This housing carries a 100 mm platter and its worm drive, and tilts on a base. Datum: the spindle axis at the platter's running face; depths go down.

- Platter skirt: 85 mm diameter, 7.3 deep. Worm wheel: 48 mm diameter, down to 20.5.
- Bearing 32 x 9, upper face at 24; its outer ring is pulled upwards with 450 N.
- Worm sleeve: 18 mm shank, axis 16.8 deep and 30 mm left of the spindle, slanting 26.5 degrees outwards to the back. It ends 58 mm along from the mesh.
- Tilt pin: 12 mm, 51 in front, 25 deep, between cheeks 100.2 apart. The base plate lies 13 mm below it when flat.
- Stops: 35 deep when flat, 60 in front when upright.
- M8 clamp bolt, 16 kN: right side, 25 in front, 25 deep, entering 13 mm.
- M5 thumb screw: radial, back right, 5 deep.
- Two M5 set screws hold the worm sleeve, 51 mm along from the mesh: one from the left, one from below.
- Two press-in ball oilers, 6 x 6, from below: one feeds the ring face at 47 mm radius, the other the worm sleeve, 41.5 mm along from the mesh.

Chips and oil outside. 1,500 a year.

Grey iron suits a sliding face, damps chatter and casts well round a gear cavity, so the body is sand cast and then milled and bored. It is 100 mm wide between the cheeks and 35 mm deep.

The cavity is open at the top with 2 degrees of draft, so the sand core draws, and keeps a 7 mm floor. A nave rises from the floor to hold the bearing under a 3 mm lip, which takes the 450 N pull. Round the skirt I machine a recess of 87 mm diameter, which leaves 1 mm of air. Outside it the platter lies on the ring face, and that joint keeps most chips out of the gear.

The front lower edge at the hinge has a 10 mm radius. Left square, it would reach 13.5 mm from the pin and strike the base plate. Behind the clamp thread a lug stands in the cavity, so the 19 mm deep drilling stays blind. The corner by the thumb screw is cut back to 50.3 mm radius for fingers, leaving 6.8 mm of wall for its thread.

The part in CadQuery (millimetres):

```python
"""Body."""

from math import cos, hypot, radians, sin, tan
import cadquery as cq

CENTRE_HEIGHT, FLAT_HEIGHT = 75, 63
PIVOT_Z, PIVOT_D = 24, 12
PIVOT_Y = FLAT_HEIGHT - PIVOT_Z
EDGE = 0.5  # chamfer of the body's upright corners
BREAK = 0.3  # of the other cut edges that a hand meets
STOCK = 2
TICK_DEPTH, TICK_ANGLE = 0.15, 60
SET_D = 5
PLATTER_D = 100
PLATTER_T = 14
SKIRT_D = 85
CENTRES = 30
BEARING_Z = -24
HOUSING_D, LIP_D = 31.99, 28  # 32 M6
BODY_W, BODY_T, BODY_FRONT, BODY_BACK, BODY_EDGE = 100, 35, -60, 52, 0.6
CORNER_X, CORNER_Y = 20.5, 25  # ends of the cut corner
RELIEF_X, RELIEF_Y, RELIEF_R, RELIEF_DEPTH, RELIEF_FILLET = 15, 29.5, 50.3, 20, 3.5
WORM_ANGLE, WORM_Z = 26.5, -16.5
BOSS_FACE, BOSS_SIDE, BOSS_L, BOSS_ROOT = 58, 49, 15, 13
BOSS_FILLET = 12  # for a sound wall round the sleeve's bore
HEEL_R = 10
CAVITY_D, CAVITY_Z, CAVITY_DRAFT, NAVE_D, NAVE_Z = 84, -28, 2, 41, -21
RECESS_D, RECESS_Z = SKIRT_D + 2, -8  # machined close round the skirt
LUG_X, LUG_R, LUG_Z = 36, 10, -17  # keeps the clamp bolt's hole blind
SLEEVE_BORE_END, SLEEVE_SCREW_AT = 12, 51  # end of the bore
INDEX_ANGLE, INDEX_L = 157, 5
HINGE_Y, HINGE_Z = PIVOT_Z - CENTRE_HEIGHT, PLATTER_T - PIVOT_Y
SLEEVE_D = 18
ECCENTRIC = 0.3  # of the sleeve's shank: turning the collar sets the mesh and takes up wear
LOCK_ANGLE = 50
LOCK_Z = -5
LOCK_D = 5
OILER_D = 6
OILER_DRILL = 7
OIL_D = 3
OIL_R, OIL_ANGLE, OIL_DEPTH = 47, 110, 0.5  # one feeds a groove round the ring face
OIL_AT = 41.5
ROOT_R = 3
QUADRANT_R = 38
CLAMP_R = 26
CLAMP_D = 8
CLAMP_TAP = 15.5
CLAMP_DRILL = 19
CORE = {4: 3.3, 5: 4.2, 6: 5, 8: 6.8}

O, X, Y, Z = (0, 0, 0), (1, 0, 0), (0, 1, 0), (0, 0, 1)


def polar(r, angle):
    return r * cos(radians(angle)), r * sin(radians(angle))


WORM_TURN = cq.Location(O, Z, WORM_ANGLE)
WORM_AXIS = WORM_TURN * cq.Location((-CENTRES, 0, WORM_Z), X, -90)
SLEEVE_AXIS = WORM_AXIS * cq.Location((0, ECCENTRIC, 0))
LOCK_AXIS = cq.Location(O, Z, LOCK_ANGLE) * cq.Location((0, 0, LOCK_Z), Y, 90)
SLEEVE_SCREWS = [SLEEVE_AXIS * cq.Location((0, 0, SLEEVE_SCREW_AT), axis, -90) for axis in (Y, X)]
OILERS = [polar(OIL_R, OIL_ANGLE), (WORM_AXIS * cq.Location((0, 0, OIL_AT))).toTuple()[0][:2]]


def tick(length):
    """An engraved vee along +z, in a face that looks along +x."""
    half = 2 * TICK_DEPTH * tan(radians(TICK_ANGLE / 2))
    vee = [(-TICK_DEPTH, 0), (TICK_DEPTH, -half), (TICK_DEPTH, half)]
    return cq.Workplane().polyline(vee).close().extrude(length).val()


def rod(d, start, end):
    return cq.Solid.makeCylinder(d / 2, end - start, cq.Vector(0, 0, start))


def drilled(d, depth):
    """A blind hole along +z, with the drill's point."""
    point = d / 2 / tan(radians(59))
    section = [(0, 0), (d / 2, 0), (d / 2, depth), (0, depth + point)]
    return cq.Workplane("XZ").polyline(section).close().revolve(360, (0, 0, 0), (0, 1, 0)).val()


def rims(part, *places):
    """The circular edges at these (diameter, z)."""
    circles = part.edges("%CIRCLE").vals()
    return [e for e in circles for d, z in places if abs(2 * e.radius() - d) + abs(e.Center().z - z) < 1e-3]


def body_block():
    half, turn = BODY_W / 2, radians(WORM_ANGLE)
    boss = [(WORM_TURN * cq.Location((-BOSS_SIDE, s, 0))).toTuple()[0][:2] for s in (BOSS_FACE, BOSS_FACE - BOSS_L)]
    outline = [(-half, BODY_FRONT), (half, BODY_FRONT), (half, CORNER_Y), (CORNER_X, BODY_BACK),
               ((BODY_BACK * cos(turn) - BOSS_FACE) / sin(turn), BODY_BACK), *boss, (-half, BOSS_ROOT)]

    def upright(x, y):
        return cq.selectors.NearestToPointSelector((x, y, -BODY_T / 2))

    block = cq.Workplane().polyline(outline).close().extrude(-BODY_T)
    block = block.edges(upright(-half, BOSS_ROOT)).fillet(BOSS_FILLET)
    for corner in (boss[0], (-half, BODY_FRONT), (half, BODY_FRONT)):
        block = block.edges(upright(*corner)).chamfer(EDGE)
    return block


def body_relief():
    """Finger room round the lock screw."""
    return (
        cq.Workplane(origin=(RELIEF_X, RELIEF_Y, 0))
        .rect(RELIEF_R, RELIEF_R, centered=False)
        .extrude(-RELIEF_DEPTH)
        .cut(cq.Workplane().circle(RELIEF_R).extrude(-RELIEF_DEPTH))
        .edges("|Z")
        .filter(lambda e: hypot(e.Center().x, e.Center().y) < RELIEF_R + 1)
        .fillet(RELIEF_FILLET)
    )


def body_cavity():
    """The cast room for the gear, round the bearing's nave"""
    lean = tan(radians(CAVITY_DRAFT))
    points = [(0, NAVE_Z), (NAVE_D / 2, NAVE_Z), (NAVE_D / 2 + (NAVE_Z - CAVITY_Z) * lean, CAVITY_Z),
              (CAVITY_D / 2 + CAVITY_Z * lean, CAVITY_Z), (CAVITY_D / 2, 0), (0, 0)]
    section = cq.Sketch().polygon([*points, points[0]]).vertices("<Y").fillet(ROOT_R).reset()
    lug_y = HINGE_Y + CLAMP_R
    lug = (
        cq.Workplane(origin=(LUG_X, lug_y, CAVITY_Z))
        .circle(LUG_R)
        .extrude(LUG_Z - CAVITY_Z, taper=CAVITY_DRAFT)
    )

    def joins_wall(edge):
        """Whether the lug meets the cavity's outer wall in this edge."""
        at = edge.Center()
        return hypot(at.x - LUG_X, at.y - lug_y) < LUG_R + 1 and hypot(at.x, at.y) > CAVITY_D / 2 - 4

    return (
        cq.Workplane("XZ")
        .placeSketch(section)
        .revolve(360, (0, 0, 0), (0, 1, 0))
        .cut(lug)
        .edges()
        .filter(joins_wall)
        .fillet(STOCK)
    )


body = body_block()
body = body.faces(">Z").edges().chamfer(BODY_EDGE)
body = body.faces("<Z").edges("<Y").fillet(HEEL_R)
body = body.cut(body_relief()).cut(body_cavity())
for bore in (rod(RECESS_D, RECESS_Z, 0), rod(LIP_D, BEARING_Z, 0), rod(HOUSING_D, -BODY_T, BEARING_Z)):
    body = body.cut(bore)
body = body.newObject(rims(body, (RECESS_D, 0), (HOUSING_D, -BODY_T))).chamfer(BREAK)
body = body.cut(rod(SLEEVE_D, SLEEVE_BORE_END, BOSS_FACE).moved(SLEEVE_AXIS))

# oil groove
groove = cq.Workplane("XZ").pushPoints([(OIL_R, 0)]).polygon(4, 2 * OIL_DEPTH).revolve(360, (0, 0, 0), (0, 1, 0))
body = body.cut(groove)
for (x, y), end in zip(OILERS, (0, WORM_Z)):
    body = body.cut(drilled(OILER_D, OILER_DRILL).moved(cq.Location((x, y, -BODY_T))))
    body = body.cut(rod(OIL_D, -BODY_T, end).moved(cq.Location((x, y, 0))))

for place in SLEEVE_SCREWS:
    body = body.cut(rod(SET_D, SLEEVE_D / 4, BODY_T).moved(place))
body = body.cut(rod(LOCK_D, SKIRT_D / 2, RELIEF_R + 1).moved(LOCK_AXIS))

side = cq.Location((BODY_W / 2, HINGE_Y, HINGE_Z))
body = body.cut(rod(PIVOT_D, 0, BODY_W).moved(side * cq.Location(O, Y, -90)))
clamp = side * cq.Location((0, CLAMP_R, 0), Y, -90)
body = body.cut(drilled(CORE[CLAMP_D], CLAMP_DRILL).moved(clamp)).cut(rod(CLAMP_D, 0, CLAMP_TAP).moved(clamp))
body = body.cut(tick(INDEX_L).moved(side * cq.Location((0, QUADRANT_R, 0), X, -90)))  # index of the tilt
platter_index = cq.Location(O, Z, INDEX_ANGLE) * cq.Location((PLATTER_D / 2 + INDEX_L, 0, 0), Y, -90)
body = body.cut(tick(INDEX_L).moved(platter_index))  # index of the platter

result = body
```
